Between the tip of an M5 clamp screw and a live copper tongue, 6 mm wide, sits this small part: it spares the copper from the turning tip, which is 3.8 mm in diameter and presses with up to 4.1 kN at 30.5 mm from the contactor's middle. A steel clamp box, 6.8 mm wide inside, surrounds tongue and part from 26.3 to 35.5 mm and slides along the screw, its front end reaching 10.6 mm in front of the tongue at most; the plastic bay's inner wall is at 24 mm and its front wall 15.5 mm in front of the tongue. The part must stay in place with the screw fully undone, must cost little of the box's opening, and is needed 1.2 million times a year.

A loose pad would fall out once the screw is backed off, so the part is an L. Its foot lies on the tongue under the screw. Its back stands between the bay's wall and the box, from 24.5 to 25.5 mm, and cannot pass the box on its way out.

The back is 15 mm high. That is more than the 10.6 mm the box reaches, so the box always stands in front of it, and it clears the bay's front wall by 0.5 mm.

DC01 steel, 1 mm thick, resists the turning tip better than copper and takes only 1 mm from the wire's opening. The width of 6 mm matches the tongue and leaves 0.4 mm on each side in the box. One bend in plain strip suits a progressive die; zinc plating protects it.

The part in FreeCAD (millimetres):

```python
"""Terminal bracket. Its foot keeps the screw's tip off the copper; its back is trapped behind the box."""

import FreeCAD as App
import Part
from FreeCAD import Vector

TONGUE_W = 6
BRACKET_T, BRACKET_R, BRACKET_H, BRACKET_Y = 1, 0.8, 15, (24.5, 35)


def edges_at(shape, point):
    return [e for e in shape.Edges if e.CenterOfMass.distanceToPoint(point) < 1e-6]


# A strip bent once, with the inner radius BRACKET_R
x = -TONGUE_W / 2
profile = Part.makePolygon([
    Vector(x, BRACKET_Y[0], 0),
    Vector(x, BRACKET_Y[1], 0),
    Vector(x, BRACKET_Y[1], BRACKET_T),
    Vector(x, BRACKET_Y[0] + BRACKET_T, BRACKET_T),
    Vector(x, BRACKET_Y[0] + BRACKET_T, BRACKET_H),
    Vector(x, BRACKET_Y[0], BRACKET_H),
    Vector(x, BRACKET_Y[0], 0),
])
bracket = Part.Face(profile).extrude(Vector(TONGUE_W, 0, 0))
bracket = bracket.makeFillet(BRACKET_R + BRACKET_T, edges_at(bracket, Vector(0, BRACKET_Y[0], 0)))
bracket = bracket.makeFillet(BRACKET_R, edges_at(bracket, Vector(0, BRACKET_Y[0] + BRACKET_T, BRACKET_T)))

result = bracket
Part.show(result)
```
